On a drone's pod, ten small outside plates bridge the seams: eight hold the belly cover, and two tie the nose to the pod. That makes 600 a year.

- Each plate bridges a seam, with one screw on either side of it, 18 mm apart. They are M3 button heads, but 2.9 mm tapping screws on the nose's side. The M3 threads are in a bar inside the pod.
- Each M3 screw passes through a bush in the shell under the plate: a steel sleeve in rubber, 7.5 mm across. The plate must rest on the sleeve and keep the bush from working out.
- The cover weighs about 1 kg, so at 10 g each of its eight plates holds some 12 N. The nose hangs on four M4 screws of its own.
- The plate lies in the airstream at up to 40 m/s, and is handled with bare hands whenever the belly is opened.
- Salt spray, rain and sun.

12 N is next to nothing, so handling and the bush set the size. A flat piece of 5052 sheet, 1.5 mm thick, stays flat under the screw heads and resists salt. It is cut by laser.

The outline is an ellipse of 36 x 22 mm. It reaches 9 mm beyond each screw's centre, which covers the 7.5 mm bush completely, and it has no corner to catch a sleeve or a finger. Tumbling rounds the cut edges before the plate is painted.

The two holes are 3.4 mm, so the M3 screws find their threads despite small errors in the spacing of these, or between the nose and the pod. The plate is the same both ways round and on both faces, and can't be fitted wrongly.

CAD program (build123d, mm):

```python
"""Latch plate."""

from build123d import *

CUT = Mode.SUBTRACT
SIDES = (1, -1)
CLEAR = {3: 3.4, 4: 4.5, 5: 5.5, 6: 6.6}  # clearance holes


def holes(d, places, depth, above=0, mode=CUT):
    """Holes that go down from each place."""
    add([Solid.make_cylinder(d / 2, depth + above, Plane(p * Pos(0, 0, -depth))) for p in places], mode=mode)


LATCH_T = 1.5
LATCH_PITCH = 18


def through(d, points, thickness):
    holes(d, [Pos(*p, thickness) for p in points], thickness)


with BuildPart() as plate:
    with BuildSketch():
        Ellipse(18, 11)
    extrude(amount=LATCH_T)
    through(CLEAR[3], [(s * LATCH_PITCH / 2, 0) for s in SIDES], LATCH_T)

result = plate.part
```
